A gripper on a robot needs a place for its type and serial data, which are marked later, so this piece is supplied blank.
- It sits on the side of a round housing, 74 mm in radius, whose hard anodising is sealed with PTFE.
- The free area is 90 mm along the curve and 50 mm high.
- It must lie close to the surface and offer no corner that a glove or rag can lift.
- It meets grease, wiping and -35 to 80 °C, and carries no load.
- 250 are needed a year.

Grease and heat favour metal over paper or film, so this is self-adhesive aluminium foil, 1050-H14, 0.2 mm thick. At 58.5 mm along the curve and 26 mm high it leaves a margin on every side of the free area.

The outline is cut by laser, which needs no die for 250 pieces. The corners have a 2 mm radius, so there is no point to catch.

The foil is rolled to the housing's 74 mm radius before it is stuck on. Flat foil would keep trying to spring straight and would pull at its two ends.

Adhesive holds poorly on PTFE. Before the gripper is assembled, the patch under the label is therefore rubbed with a fine abrasive pad until water spreads on it instead of beading. It is wiped with isopropanol just before the foil goes on.

CAD program (CadQuery, mm):

```python
"""Label. Blank foil, curved round the gripper's axis and facing +X."""

from math import sin
import cadquery as cq

BODY_D = 148
LABEL_L, LABEL_H, LABEL_T = 58.5, 26, 0.2
LABEL_CORNER = 2
BODY_R = BODY_D / 2

span = LABEL_L / (BODY_R + LABEL_T / 2)
outline = (
    cq.Workplane("YZ")
    .rect(2 * (BODY_R + LABEL_T / 2) * sin(span / 2), LABEL_H)
    .extrude(BODY_D)
    .edges("|X")
    .fillet(LABEL_CORNER)
)
label = (
    cq.Workplane("XY")
    .workplane(offset=-LABEL_H / 2)
    .circle(BODY_R + LABEL_T)
    .circle(BODY_R)
    .extrude(LABEL_H)
    .intersect(outline, clean=True)
)

result = label
```
